- Joins a ball spline to the tubular shaft that turns a robot's tool; 500 a year.
- Datum: the hub's upper mouth, depths downward.
- Spline nut: 19 mm across, 47 long, from 8 to 55 mm deep, with a 3 × 3 × 10 key centred at 31.5 and standing 1.2 mm proud; set with retaining compound.
- Spline shaft: 10 mm, reaches 58 mm deep and may slide 7 mm further.
- Lip seal: 10 × 22 × 7, flush with the mouth.
- Shaft tube below: stainless, 14 × 1 mm, its end 73 mm deep.
- Torque 7 N m at peak, up to 3,300 rpm.
- Hosed down; the spline's grease must stay in.

It has to be welded to a stainless tube and stand washing, so it is 304, turned from bar. The outside is 25 mm: 3 mm of wall round the nut and 1.5 mm round the seal.

The bore steps down. The seal's seat comes first, then 19.03 mm for the nut, which rests on a shoulder 55 mm deep. Retaining compound fills the 0.03 mm of play and keeps the nut from rising; heat lets it go. Below that an 11 mm well goes down to 65 mm, which gives the shaft its 7 mm of spare travel. The well's floor is solid, so the grease is shut in.

The keyway is broached from the mouth and runs out in a groove just below the key. The key presses on its side with 7 / 0.0095 = 740 N. On the 7 × 1.2 mm between its round ends that is 88 MPa.

At the foot a cone narrows to the tube's 14 mm, and a spigot 11.9 mm across and 10 mm long centres the tube for welding.

The model, in FreeCAD:

```python
"""Sliding hub. It holds the nut of the ball spline, and shuts its grease in; z = 0 at its mouth."""

import FreeCAD as App
import Part
from FreeCAD import Vector

SLIDER_D = 25
SLIDER_L = 73
SLIDER_CONE = 10
SLIDER_SEAL, SLIDER_WELL, NUT_D, NUT_L, NUT_TOP = (10, 22, 7), (11, 65), 19, 47, -8
NUT_KEY, NUT_KEY_DEPTHS, SLIDER_RELIEF = (10, 3, 3), (1.8, 1.35), (22.2, -41.5, -38.5)  # DIN 6885; run-out of the keyway
DRIVE_TUBE_D = 14
DRIVE_TUBE_WALL = 1
SPIGOT_L = 10


def turned(profile):
    """A solid of revolution about z from (radius, z) corners."""
    points = [Vector(x, 0, z) for x, z in profile]
    face = Part.Face(Part.makePolygon(points + points[:1]))
    return face.revolve(Vector(0, 0, 0), Vector(0, 0, 1), 360)


r, spigot, end = SLIDER_D / 2, DRIVE_TUBE_D - 2 * DRIVE_TUBE_WALL - 0.1, -SLIDER_L - SPIGOT_L
seal, seal_floor = SLIDER_SEAL[1] / 2, -SLIDER_SEAL[2]
bore, well = (NUT_D + 0.03) / 2, SLIDER_WELL[0] / 2
relief, relief_z0, relief_z1 = SLIDER_RELIEF[0] / 2, SLIDER_RELIEF[1], SLIDER_RELIEF[2]
size = 0.4  # chamfers of the rims

hub = turned([
    # spigot
    (0, end),
    (spigot / 2 - size, end),
    (spigot / 2, end + size),
    (spigot / 2, -SLIDER_L),
    # outside
    (DRIVE_TUBE_D / 2, -SLIDER_L),
    (DRIVE_TUBE_D / 2, 2 - SLIDER_L),
    (r, 2 + SLIDER_CONE - SLIDER_L),
    (r, -size),
    (r - size, 0),
    # seat of the seal
    (seal + size, 0),
    (seal, -size),
    (seal, seal_floor),
    # bore of the nut, with the relief
    (bore + size, seal_floor),
    (bore, seal_floor - size),
    (bore, relief_z1),
    (relief, relief_z1),
    (relief, relief_z0),
    (bore, relief_z0),
    (bore, NUT_TOP - NUT_L),
    # well
    (well, NUT_TOP - NUT_L),
    (well, -SLIDER_WELL[1]),
    (0, -SLIDER_WELL[1]),
])

# keyway
keyway = Part.makeBox(2 * NUT_KEY_DEPTHS[1], NUT_KEY[1], -relief_z0,
                      Vector(NUT_D / 2 - NUT_KEY_DEPTHS[1], -NUT_KEY[1] / 2, relief_z0))

result = hub.cut(keyway)
Part.show(result)
```
